Two swinging wheel carriers, one on each side of a transport robot, need a common end stop. Please design the cross member that provides it.

It passes through both side walls of the welded frame, whose outer faces are 160 mm from the centre line, and is welded to them. On each side a polyurethane sleeve, 34.4 mm in bore and 30 mm long, sits on it, centred 280 mm from the centre line. The carrier has an eye round the sleeve and strikes it from above or below. The static force is 3.3 kN; double it for the blow.

A 10 mm thick tapped cap is welded to each end for a cover's stay. The caps' outer faces must lie 303.7 mm from the centre line. Indoor use, 150 a year.

The worst section is at the wall, 120 mm inboard of the sleeve's middle. Twice 3.3 kN there gives 6.6 x 120 = 792 N m.

A round tube suits both the sleeves and an eye that can strike from either side. I take 35 mm precision tube with a 5 mm wall in S355. Its section modulus is 3,110 mm³, so the blow causes about 255 MPa. A 3 mm wall would reach 356 MPa, which is the yield point.

The sleeves' 34.4 mm bore is 0.6 mm smaller than the tube, so they grip without a groove or collar. One tube runs right through, and ties the two walls together on the way.

Length follows from the caps: 2 x (303.7 - 10) = 587.4 mm. Two square saw cuts finish the piece; everything else is welded or pushed on.

The model, in OpenSCAD:

```openscad
// Stop bar.
// A tube through both side walls; its ends stand in the wheel carriers' eyes.

$fn = 96;

THICK = 10;
BUSH_FLANGE = 3;
HUB_X1 = 295;
END_PLAY = 0.7;
PIVOT_X = HUB_X1 + BUSH_FLANGE + END_PLAY;
PIVOT_WASHER_T = 5;
STAY_X = PIVOT_X + PIVOT_WASHER_T;
STOP_BAR_D = 35;
STOP_BAR_T = 5;
STOP_BAR_X = STAY_X - THICK;

eps = 0.01;

module stop_bar() {
    difference() {
        cylinder(d = STOP_BAR_D, h = 2 * STOP_BAR_X, center = true);
        cylinder(d = STOP_BAR_D - 2 * STOP_BAR_T, h = 2 * (STOP_BAR_X + eps), center = true);
    }
}

stop_bar();
```
